Two of these seat an X-ray tube inside the lower end of a C-shaped beam; 300 a year. Datum: the arc's centre, x along the C, z up.

The C's inner face is an arc of radius 922. It has M10 threads for each seat at x = -135 and 135. The tube's flat feet are 12 thick, lie at z = -860 and reach to x = 116 each way. They have holes for M10 screws at x = -105 and 105, and one for an 8 mm dowel at x = 85.

At first assembly the tube is shifted up to 3 mm any way in the seating plane, until its beam is true. A later tube must land in the same place. Across the C there is 16 mm of room to the outer side of the threads' line, that shift included.

Tube, collimator and hose weigh about 60 kg and turn to any attitude.

One side is flat and the other an arc, both in the same plane. A standing plate therefore gets both faces in one laser cut. It is S355, 25 thick: half of that plus the 3 mm shift is 15.5, inside the 16 allowed.

The plate is 304 long and 62 high in the middle. Holes of 16 at x = -135 and 135 let the M10 screws shift 3 each way, under washers of 30. Those washers start at x = 120, so they still clear the tube's feet by 1 when fully shifted.

The tube's own screws go into M10 threads at 105, with 18 of engagement. A reamed hole at 85 holds a dowel. The cradle is adjusted once and clamped, and the dowel hands that setting to every later tube. The load is about 0.6 kN, which the clamped screws hold by friction. The steel is drilled after cutting, then zinc-plated. The dowel's hole is reamed only after that: 0.008 of zinc on its wall would take 0.016 off the bore, and H7 allows 0.015 in all.

The part in FreeCAD (millimetres):

```python
"""Tube cradle."""

import math
import FreeCAD as App
import Part
from FreeCAD import Vector

DOWEL_D = 8
DOWEL_L = 24
C_RI = 922
TUBE_FOOT = -860

PITCH = {3: 0.5, 4: 0.7, 5: 0.8, 6: 1, 8: 1.25, 10: 1.5, 12: 1.75}


def drill(shape, places, d, depth, through=True, thread=0, reach=0):
    """Holes down the -z of each place; a blind one ends in the drill's point."""
    for place in places:
        bottom = depth + 1 if through else depth
        tool = Part.makeCylinder(d / 2, bottom + 2, place - Vector(0, 0, bottom))
        if not through:
            tool = tool.fuse(Part.makeCone(d / 2, 0, 0.3 * d, place - Vector(0, 0, depth), Vector(0, 0, -1)))
        if thread:
            tool = tool.fuse(Part.makeCylinder(thread / 2, reach + 2, place - Vector(0, 0, reach)))
        shape = shape.cut(tool.removeSplitter())
    return shape


def tap(shape, places, size, reach):
    pitch = PITCH[size]
    return drill(shape, places, round(size - pitch, 2), reach + 3 * pitch, False, size, reach)


def dowel_holes(shape, places):
    """Reamed H7 down from the joint face at each place."""
    return drill(shape, places, DOWEL_D, DOWEL_L / 2 + 2, False)


CRADLE_X = 135
CRADLE_HALF = 152
CRADLE_T = 25
CORNER_R = 2
FOOT_X = 105
CRADLE_WASHERS = [Vector(way * CRADLE_X, 0, TUBE_FOOT) for way in (-1, 1)]
CRADLE_DOWEL = Vector(FOOT_X - 20, 0, TUBE_FOOT)
TUBE_SCREWS = [Vector(way * FOOT_X, 0, TUBE_FOOT) for way in (-1, 1)]
SCREW_SIZE, SCREW_LENGTH, SCREW_GRIP = 10, 30, 12


def make_tube_cradle():
    """Is set 3 each way along and across the C, until the beam meets the isocentre; its dowel gives that setting to every new tube."""
    y = -CRADLE_T / 2
    low = -math.sqrt(C_RI**2 - CRADLE_HALF**2)
    flat = CRADLE_HALF - CORNER_R
    side = TUBE_FOOT - CORNER_R
    mid = CORNER_R * math.sqrt(0.5)

    a = Vector(-CRADLE_HALF, y, low)
    b = Vector(-CRADLE_HALF, y, side)
    c = Vector(-flat, y, TUBE_FOOT)
    d = Vector(flat, y, TUBE_FOOT)
    e = Vector(CRADLE_HALF, y, side)
    f = Vector(CRADLE_HALF, y, low)
    profile = Part.Wire([
        Part.LineSegment(a, b).toShape(),
        Part.Arc(b, Vector(-flat - mid, y, side + mid), c).toShape(),
        Part.LineSegment(c, d).toShape(),
        Part.Arc(d, Vector(flat + mid, y, side + mid), e).toShape(),
        Part.LineSegment(e, f).toShape(),
        Part.Arc(f, Vector(0, y, -C_RI), a).toShape(),
    ])
    cradle = Part.Face(profile).extrude(Vector(0, CRADLE_T, 0))

    cradle = drill(cradle, CRADLE_WASHERS, 16, 55)
    cradle = tap(cradle, TUBE_SCREWS, SCREW_SIZE, SCREW_LENGTH - SCREW_GRIP + 2 * PITCH[SCREW_SIZE])
    cradle = dowel_holes(cradle, [CRADLE_DOWEL])
    return cradle


result = make_tube_cradle()
Part.show(result)
```
